The thin steel deck of a mobile robot needs support ahead of its arm. One of these lies along each side, on a frame rail. Distances are from the part's front end and from the rail's middle line.

- The rail below is 40 mm wide, with through holes for M8 bolts at 100 and 440 mm, on the middle line.
- The deck is 2 mm sheet. Its underside lies 16 mm above the rail, level with a neighbouring plate that starts at 510 mm.
- The deck has M5 studs, pointing down, at 60 and 400 mm, 35 mm outward of the middle line. Their nuts are fitted from below.
- Left and right places are mirror images; one version is wanted.
- Nothing may stand up under the deck.
- Load: 300 N anywhere on the deck.
- Room: 100 mm wide. Mass counts. 300 a year.

The height is given, so the section is solid flat bar, 16 mm thick. In aluminium a piece weighs 1.9 kg; in steel it would be 5.6 kg. The load hardly matters: 300 N on the overhang beside the rail bends it by only a few newton metres.

A width of 90 mm gives the sheet a broad seat and reaches the studs with 6.7 mm of metal outside each 6.6 mm hole. The stud holes stand on both sides of the middle line, so the same piece fits left and right. The studs lie 15 mm clear of the rail's side, which leaves room for their nuts. An M5 nut's seat can be as small as 6.9 mm across and barely spans the hole, so a washer, 10 mm across and 1 mm thick, goes under each nut. Washer and nut together take 5.7 mm of the stud below the bar.

The M8 heads are 8 mm high. They sink into 9 mm counterbores, 1 mm below the deck, with 7 mm of metal left under them.

The bar is sawn to 500 mm, which leaves 10 mm to the next plate, then drilled and counterbored from above.

CAD program (OpenSCAD, mm):

```openscad
// Deck bearer. Origin on the top face, over the rail's middle line and 340 mm behind the front end,
// which points to -x; the studs' holes stand on both sides, so that one piece serves left and right.

$fn = 96;
eps = 0.01;

CLEARANCE = [[3, 3.4], [4, 4.5], [5, 5.5], [6, 6.6], [8, 9], [10, 11]];
RAIL_Y = 160;
ARM_PLATE_THICK = 16;
BEARER_X = [-340, 160];
BEARER_WIDTH = 90;
BEARER_BOLT_X = [-240, 100];
BEARER_STUD_X = [-280, 60];
BEARER_STUD_Y = 195;
PLATE_SINK = 9;

// Hole down through the plate from its top face
module hole(d) {
    translate([0, 0, -ARM_PLATE_THICK - eps])
        cylinder(d = d, h = ARM_PLATE_THICK + 2 * eps);
}

module counterbore_hole(d, sink_r, sink) {
    hole(d);
    translate([0, 0, -sink])
        cylinder(r = sink_r, h = sink + eps);
}

module bearer() {
    difference() {
        translate([BEARER_X[0], -BEARER_WIDTH / 2, -ARM_PLATE_THICK])
            cube([BEARER_X[1] - BEARER_X[0], BEARER_WIDTH, ARM_PLATE_THICK]);

        for (x = BEARER_BOLT_X)
            translate([x, 0, 0])
                counterbore_hole(lookup(8, CLEARANCE), 7, PLATE_SINK);

        for (x = BEARER_STUD_X, side = [-1, 1])
            translate([x, side * (BEARER_STUD_Y - RAIL_Y), 0])
                hole(lookup(6, CLEARANCE));  // for M5 studs; a washer goes under each nut
    }
}

bearer();
```
